Each lift motor needs a short shaft that joins its turning bell to the bearings. Zero is the top face of the upper bearing, with up positive.

Two 6004 bearings, 20 mm bore and 12 mm wide, fill 0 to -12 and -27 to -39 mm, with a loose spacer sleeve between their inner rings. The aluminium bell's hub has a 20.00 mm bore from +2 to +12 mm and must stay 2 mm clear of the bearing. The plate that carries the blades lies on top of the hub and has to clamp on it; a central M8 screw pulls it down. Underneath, an M8 screw with a 24 mm washer keeps the rotor from lifting out.

Thrust is up to 470 N upward and may act 30 mm off the axis, at up to 2,400 rpm. Motor torque goes from bell to blades directly. The motor is open to rain and spray. Make 12,000 a year.

Round, with close fits and open to spray: I turn it from 303 stainless, which machines freely, and passivate it.

A collar 25 mm across and 2 mm thick sits between bearing and bell and sets their gap. Below it the journal is 20.01 mm, a light press in the inner rings. Above it the seat is 20.04 mm, a firmer press in the aluminium hub.

The ends are set on purpose. The lower one stands 0.15 mm past the bearing, so the washer seats on the shaft and doesn't squeeze the rings. The upper one stops 0.5 mm below the hub's top, so the blade plate clamps on the bell and not on the shaft. That makes 50.65 mm overall.

Both ends are tapped M8, 16 mm deep, and solid metal remains between the holes. Thrust 30 mm off the axis gives 14 N m. At the upper bearing, with the thread's bore taken out, that is about 18 MPa, far below yield.

The part in CadQuery (millimetres):

```python
"""Rotor shaft. z runs up; the brief's zero, the top face of the upper bearing, lies at z = 107."""

import cadquery as cq

PITCH = {3: 0.5, 4: 0.7, 5: 0.8, 6: 1, 8: 1.25, 10: 1.5, 12: 1.75}  # ISO 261 coarse
POD_TOP = 68
CARRIER_TOP = 107
SHAFT_D = 20
BELL_SEAT = 109
BELL_TOP = 119


def turned(profile):
    """A profile of (radius, z) revolved about an upright axis."""
    return cq.Workplane("XZ").polyline(profile).close().revolve(360, (0, 0), (0, 1))


def tapped(d, thread):
    r, depth = (d - PITCH[d]) / 2, thread + 3 * PITCH[d]
    return turned([(0, 0), (d / 2, 0), (d / 2, thread), (r, thread), (r, depth), (0, depth + 0.6 * r)])


SHAFT_ENDS, JOURNAL_R = (POD_TOP - 0.15, BELL_TOP - 0.5), SHAFT_D / 2 + 0.005  # the end washer seats on the shaft, not on the bearings; k5
SHAFT_SIDE = [(9.5, SHAFT_ENDS[0]), (JOURNAL_R, SHAFT_ENDS[0] + 0.5), (JOURNAL_R, CARRIER_TOP), (12.5, CARRIER_TOP), (12.5, BELL_SEAT),
              (SHAFT_D / 2 + 0.02, BELL_SEAT), (SHAFT_D / 2 + 0.02, SHAFT_ENDS[1] - 0.5), (9.52, SHAFT_ENDS[1])]


def make_rotor_shaft():
    hole = tapped(8, 16)
    return (
        turned([(0, SHAFT_ENDS[0]), *SHAFT_SIDE, (0, SHAFT_ENDS[1])])
        .cut(hole.translate((0, 0, SHAFT_ENDS[0])))
        .cut(hole.rotate((0, 0, 0), (1, 0, 0), 180).translate((0, 0, SHAFT_ENDS[1])))
    )


result = make_rotor_shaft()
```
